Air for cooling a compressor's pump is drawn in at each end of its round housing by a fan. Design the guard over that opening. Depths are measured inward from the housing's end face.

- Housing: 62 mm outside radius and 57.5 mm bore radius at the face.
- Two M3 screws come in radially from outside at 7.5 mm depth, opposite each other.
- Fan: 53 mm radius, its nearest face at 13.5 mm depth. The shaft ends at 9 mm depth.
- A 12 mm test finger must not pass.
- At least 60% of the fan's ring, between 19 and 53 mm radius, should stay open to the air.
- Use is indoors, with vibration from the pump.
- 40,000 a year.

Injection-moulded polypropylene is cheap and tough, and one shot forms bars, rim and screw lugs.

The front has four rings and twelve spokes, all 2 mm wide and 2.5 mm deep, round a solid centre of 18 mm radius. The gaps between rings are 5 to 6 mm, half the test finger. About 5,280 mm2 of the fan's ring stays open, or 69%.

The rim stands on the housing's end face, flush with its outside. A thin spigot reaches 4 mm into the bore and centres the guard with about 0.5 mm of play a side.

Two lugs reach 12 mm deep for the radial screws. They overlap the fan's radius slightly, so their length matters: they end 1.5 mm short of the blades. Each has a 4 mm hole for a heat-set M3 insert, because screws cut straight into polypropylene would work loose under vibration.

The part in FreeCAD (millimetres):

```python
"""Grille. z = 0 is the housing's end face and +z points outward, so the brief's depths are negative here.
CASE_OUT and GRILLE_SCREW_X are measured from the middle of the housing's length."""

import math

import FreeCAD as App
import Part
from FreeCAD import Vector

CASE_OUT = 120
CASE_BORE = 57.5
GRILLE_SCREW_X = 112.5
GRILLE_R, GRILLE_H = 62, 9
INSERT_D = 4

Z = Vector(0, 0, 1)

rim, spigot = GRILLE_R, CASE_BORE - 0.45
profile = [(53, GRILLE_H), (rim - 0.3, GRILLE_H), (rim, 0), (rim - 2, 0), (rim - 2.2, GRILLE_H - 2.5), (spigot + 0.2, GRILLE_H - 2.5), (spigot - 0.1, -4),
           (spigot - 1.9, -4), (spigot - 2.1, GRILLE_H - 2.5), (53, GRILLE_H - 2.5)]
wire = Part.makePolygon([Vector(x, 0, z) for x, z in profile + profile[:1]])
grille = Part.Face(wire).revolve(Vector(0, 0, 0), Z, 360)
outer = [e for e in grille.Edges if isinstance(e.Curve, Part.Circle) and abs(e.Curve.Radius - (rim - 0.3)) < 1e-5]
grille = grille.makeFillet(2.5, outer)

face = Vector(0, 0, GRILLE_H - 2.5)
bars = []
for i in range(12):
    bar = Part.makeBox(37, 2, 2.5, face + Vector(35.5 - 37 / 2, -1, 0))
    bars.append(bar.rotated(Vector(0, 0, 0), Z, i * 30))
for r in (46, 39, 32, 25):
    bars.append(Part.makeCylinder(r + 1, 2.5, face).cut(Part.makeCylinder(r - 1, 2.5, face)))
bars = Part.makeCylinder(18, 2.5, face).multiFuse(bars).removeSplitter()
grille = grille.fuse(bars).removeSplitter()


def rounded_rect(length, width, radius, z):
    x, y = length / 2, width / 2
    cx, cy = x - radius, y - radius
    return Part.Wire([
        Part.makeLine(Vector(x, -cy, z), Vector(x, cy, z)),
        Part.makeCircle(radius, Vector(cx, cy, z), Z, 0, 90),
        Part.makeLine(Vector(cx, y, z), Vector(-cx, y, z)),
        Part.makeCircle(radius, Vector(-cx, cy, z), Z, 90, 180),
        Part.makeLine(Vector(-x, cy, z), Vector(-x, -cy, z)),
        Part.makeCircle(radius, Vector(-cx, -cy, z), Z, 180, 270),
        Part.makeLine(Vector(-cx, -y, z), Vector(cx, -y, z)),
        Part.makeCircle(radius, Vector(cx, -cy, z), Z, 270, 360),
    ])


# lugs for the screws
lug_h = GRILLE_H - 2.5 + 12
draft = lug_h * math.tan(math.radians(0.6))
tip = rounded_rect(4.4 - 2 * draft, 9 - 2 * draft, 1.5 - draft, -12)
root = rounded_rect(4.4, 9, 1.5, -12 + lug_h)
lug = Part.makeLoft([tip, root], True, True)
for x in (-1, 1):
    grille = grille.fuse(lug.translated(Vector(x * (spigot - 2.1), 0, 0))).removeSplitter()

inserts = Part.makeCylinder(INSERT_D / 2, 2 * rim, Vector(-rim, 0, GRILLE_SCREW_X - CASE_OUT), Vector(1, 0, 0))
result = grille.cut(inserts).removeSplitter()
Part.show(result)
```
